The arm of a welding machine slides through a carriage and is moved by a hand-turned M24 screw with a 3 mm pitch. This nut stays with the carriage and takes the screw's thrust.

- The screw's axis runs 89 mm in front of the carriage's face.
- Two round posts, 20 mm in diameter, stand on the carriage, 64 mm above and below the screw's axis. They end 20 mm short of that axis, and M8 screws run through them into the carriage.
- A swinging link passes 22 mm to one side of the posts' centre line.
- Thrust is up to 1 kN, when the operator winds the arm against its stop.
- The screw is plain free-cutting steel, greased now and then, in flux grit.
- 40 a year are needed.

A steel screw in grit with little grease needs a softer partner that doesn't seize, so the nut is phosphor bronze. The arm passes behind the screw, between the posts, so the nut is a bridge from one post to the other: 152 mm long, which covers both 20 mm posts fully.

It is 25 mm thick along the screw. That gives 25 / 3 = 8 turns of thread and only about 1 MPa on the flanks at 1 kN, and it keeps 9.5 mm from the link. The depth is 40 mm, so 8 mm of bronze remains in front of and behind the thread. There the bridge bends to 1,000 × 128 / 4 / (16 × 25² / 6) = 19 MPa.

Two 9 mm holes take the M8 screws, with some play to line the nut up with the screw. It is sawn from flat bar, drilled and tapped, with no milling.

The part in CadQuery (millimetres):

```python
"""Lead nut."""

import cadquery as cq

CLEAR = {3: 3.4, 4: 4.5, 5: 5.5, 6: 6.6, 8: 9, 10: 11, 12: 13.5, 16: 17.5}


def both(size):
    return -size, size


FEED_D = 24
NUT_DEPTH = 40
NUT_BOLT_Z = both(64)

result = (
    cq.Workplane("XY")
    .box(25, NUT_DEPTH, 152)
    .faces(">X")
    .workplane(origin=(0, 0, 0))
    .hole(FEED_D)
    .faces(">Y")
    .workplane(origin=(0, 0, 0))
    .pushPoints([(0, z) for z in NUT_BOLT_Z])
    .hole(CLEAR[8])
)
```
